- Body of a fibre-optic plug; 160,000 a year. Datum: nose tip x = 0, x rearward, y across, z up from the axis; mm.
- Adapter: nose 9.54 × 4.95; key 2.5 wide, x 1–7, top z 3.125. Its arms, in channels 2.9 high, latch at x 8 behind 9.54 ridges, in 8.44 necks ending at x 10.2.
- Ferrule 6.4 × 2.5, flange 7 × 3, shoulder x 5: centred at rest, free to float when pushed back 0.7.
- Ferrule spring: Ø4.3, x 10–21.
- Rear insert: arms 7.3 wide, 3.2 high; hooks 2.4 high reach y ±4.2 and bear at x 13, raked 15°.
- Sliding sleeve: four lips, y ±2.3, z ±2.6, stop at x 12.7; roof z ±3.0; rear edge x 19.5, stroke 2.8.
- Two sleeve springs: Ø1.2, 12.2 free, y ±4.9, seated at x 22.3, laid in from the sides.
- Pull 60 N; 20 N downward on the cable's crimp at x 38; dry air, up to 70 °C.

Everything here competes for a nose 4.95 mm high, so I want a stiff plastic that fills thin walls: 30% glass-filled PBT, injection moulded with two end cores and two side slides.

The cores meet at a short throat, 6.7 × 2.75 mm. Behind it a taper centres the ferrule's flange; pushed back, the ferrule can move 0.15 mm to each side and, within the throat, 0.125 mm up and down.

The spring's bore would leave only about 0.2 mm under the nose's flat top. Spines raise the height to 5.8 mm there, which leaves over 0.5 mm and also guides the sleeve. Between the spines, four ramped catches 0.4 mm high stop the lips.

The side slides form latch channels, hook windows and spring grooves. The grooves open into the necks, so a free 12.2 mm spring lies in them unpressed until the sleeve covers it. The wall beside them thins to about 0.4 mm.

At the windows 60 N acts on about 19 mm², or 3 MPa. The hooks press harder: they bear on only about 2.3 mm² of the windows' rear faces, which makes 26 MPa. The 20 N at x 38 bends the necks with up to 600 N·mm, and their section modulus of about 28 mm³ makes that 21 MPa. This plastic bears both: even at 70 °C it breaks only above 60 MPa. A flange at x 22.3 seats the springs and stops the sleeve.

CAD program (FreeCAD, mm):

```python
"""Housing."""

from math import radians, tan

import FreeCAD as App
import Part
from FreeCAD import Vector

DRAFT = 0.5
PLAY = 0.1  # where pieces slip together
NOSE_W, NOSE_H, NECK_W, CATCH_X = 9.54, 4.95, 8.44, 8
KEY_W, KEYED_H, KEY_X = 2.5, 5.6, (1, 7)
KEY_Z = KEYED_H - NOSE_H / 2
LATCH_H, NECK_END = 2.9, 10.2
FERRULE_X = CATCH_X - 9
MT_L = 8
MT_FLANGE = (2, 7, 3)
MT_END = FERRULE_X + MT_L
SHOULDER_X = MT_END - MT_FLANGE[0]
FLANGE_X, HOUSING_END, FLANGE = 22.3, 24.5, (11.6, 7.2)
MOUTH, THROAT, ROOM = (7, 3), (6.7, 2.75), (7.3, 3.3)  # round the ferrule: before its seat, at it and behind it
THROAT_X, ROOM_X = SHOULDER_X - 0.15, SHOULDER_X + 0.2
SPINE_X, TRACK_W, BODY_X, BODY, BODY_BOW = 9.2, 1.5, 17, (10.3, 5.8), 0.6
STOP_X = 12.7
STOP_Y = 2.3
STOP_H = 0.4
SIDE_Y, SIDE_BORE = 4.9, 1.35
SPRING_X = 10
SPACER_END = 10.4
FLOAT = 1.4
MAIN_D = 4.3
ARM_X = SPACER_END + FLOAT
ARM_Y = ROOM[0] / 2
HOOK_X = 13
WINDOW_H = 2.7
RAKE = 15
SNAP_GAP = 0.3  # overtravel that lets the hooks drop in

ORIGIN, X, Y, Z = Vector(0, 0, 0), Vector(1, 0, 0), Vector(0, 1, 0), Vector(0, 0, 1)


def across(x, w, h):
    """A rectangle across the plug at x."""
    corners = [(-w / 2, -h / 2), (w / 2, -h / 2), (w / 2, h / 2), (-w / 2, h / 2), (-w / 2, -h / 2)]
    return Part.makePolygon([Vector(x, y, z) for y, z in corners])


def lengthwise(shape):
    """The edges that run along the plug."""
    return [e for e in shape.Edges if abs(e.tangentAt(e.FirstParameter).x) > 0.999]


def prism(points, along):
    """A prism that reaches equally far to both sides of its outline."""
    face = Part.Face(Part.makePolygon(points + points[:1]))
    return face.translated(along * -0.5).extrude(along)


def arched(start, end, w, h, bow=1):
    """A length of the plug's section: flat above and below, with bowed sides."""
    y, z = w / 2 - bow, h / 2
    a, b, c, d = Vector(start, -y, -z), Vector(start, y, -z), Vector(start, y, z), Vector(start, -y, z)
    outline = Part.Wire([
        Part.LineSegment(a, b).toShape(),
        Part.Arc(b, Vector(start, w / 2, 0), c).toShape(),
        Part.LineSegment(c, d).toShape(),
        Part.Arc(d, Vector(start, -w / 2, 0), a).toShape(),
    ])
    solid = Part.Face(outline).extrude(X * (end - start))
    return solid.makeFillet(0.6, lengthwise(solid))


def raked(y):
    """A point on the face where a hook bears in its window. It leans back, so that a pull draws the hook further in."""
    return HOOK_X + (y - ARM_Y) * tan(radians(RAKE)), y


neck, ridge, top = NECK_W / 2, NOSE_W / 2, NOSE_H / 2
housing = Part.makeBox(BODY_X, NOSE_W, NOSE_H, Vector(0, -ridge, -top))
housing = housing.makeFillet(0.4, lengthwise(housing))
front = min(housing.Faces, key=lambda f: f.CenterOfMass.x)
housing = housing.makeChamfer(0.25, front.Edges)

# its cheeks flank the sleeve springs
housing = housing.fuse(arched(BODY_X, FLANGE_X, *BODY, BODY_BOW))
housing = housing.fuse(arched(FLANGE_X, HOUSING_END, *FLANGE))

# key
points = [(KEY_X[0], top), (KEY_X[1], top), (KEY_X[1], KEY_Z), (KEY_X[0] + 0.8, KEY_Z)]
key = prism([Vector(x, 0, z) for x, z in points], Y * KEY_W)
housing = housing.fuse(key)

# spines, which guide the sleeve; its lips run between them
spines = Part.makeBox(BODY_X - SPINE_X, NOSE_W, BODY[1], Vector(SPINE_X, -ridge, -BODY[1] / 2))
spines = spines.makeFillet(0.9, lengthwise(spines))
for y in (-STOP_Y, STOP_Y):
    track = Part.makeBox(BODY_X - SPINE_X, TRACK_W, BODY[1], Vector(SPINE_X, y - TRACK_W / 2, -BODY[1] / 2))
    spines = spines.cut(track)
housing = housing.fuse(spines)

# catches for the sleeve
for y in (-STOP_Y, STOP_Y):
    points = [(STOP_X - 1.6, top), (STOP_X, top), (STOP_X, top + STOP_H), (STOP_X - 0.4, top + STOP_H)]
    stop = prism([Vector(x, y, z) for x, z in points], Y * TRACK_W)
    housing = housing.fuse(stop).fuse(stop.mirror(ORIGIN, Z))
housing = housing.removeSplitter()

# latch channels, ramps and necks
for points in (
    [(0, neck), (CATCH_X - 2.4, neck), (CATCH_X - 1.2, ridge), (0, ridge)],
    [(CATCH_X - 0.3, ridge), (CATCH_X - 0.3 + ridge - neck, neck), (NECK_END, neck), (NECK_END, ridge)],
):
    channel = prism([Vector(x, y, 0) for x, y in points], Z * LATCH_H)
    housing = housing.cut(channel).cut(channel.mirror(ORIGIN, Y))

# grooves, open to the necks: the sleeve springs lie in them unpressed until the sleeve covers them
r = SIDE_BORE / 2
upper, lower = Vector(NECK_END, SIDE_Y, r), Vector(NECK_END, SIDE_Y, -r)
bed = Part.Arc(upper, Vector(NECK_END, SIDE_Y - r, 0), lower).toShape()
sides = Part.makePolygon([
    lower,
    Vector(NECK_END, SIDE_Y + SIDE_BORE, -r),
    Vector(NECK_END, SIDE_Y + SIDE_BORE, r),
    upper,
])
groove = Part.Face(Part.Wire([bed] + sides.Edges)).extrude(X * (FLANGE_X - NECK_END))
housing = housing.cut(groove).cut(groove.mirror(ORIGIN, Y))

# a tapered seat leads the ferrule in and centres its flange; pushed off it, the ferrule floats
seat = [
    across(x, *size)
    for x, size in (
        (0, MOUTH),
        (THROAT_X - 0.3, THROAT),
        (THROAT_X, THROAT),
        (SHOULDER_X, MT_FLANGE[1:]),
        (ROOM_X, ROOM),
    )
]
housing = housing.cut(Part.makeLoft(seat, True, True))

spread = 2 * (HOUSING_END - ROOM_X) * tan(radians(DRAFT))
room = Part.makeLoft(
    [across(ROOM_X, *ROOM), across(HOUSING_END, ROOM[0] + spread, ROOM[1] + spread)], True, True
)
housing = housing.cut(room)

# bore for the main spring
start, end = SPRING_X - PLAY, SPRING_X - PLAY + HOUSING_END
profile = Part.makePolygon([
    Vector(start, 0, 0),
    Vector(start, MAIN_D / 2 + PLAY, 0),
    Vector(end, MAIN_D / 2 + PLAY + HOUSING_END * tan(radians(DRAFT)), 0),
    Vector(end, 0, 0),
    Vector(start, 0, 0),
])
bore = Part.Face(profile).revolve(ORIGIN, X, 360)
housing = housing.cut(bore)
back = max(housing.Faces, key=lambda f: f.CenterOfMass.x)
rim = min(back.Wires, key=lambda w: w.BoundBox.DiagonalLength)
housing = housing.makeChamfer(0.3, rim.Edges)

# windows for the hooks
points = [(ARM_X - SNAP_GAP, ARM_Y), raked(ARM_Y), raked(ridge), (ARM_X - SNAP_GAP, ridge)]
window = prism([Vector(x, y, 0) for x, y in points], Z * WINDOW_H)
housing = housing.cut(window).cut(window.mirror(ORIGIN, Y))

result = housing
Part.show(result)
```
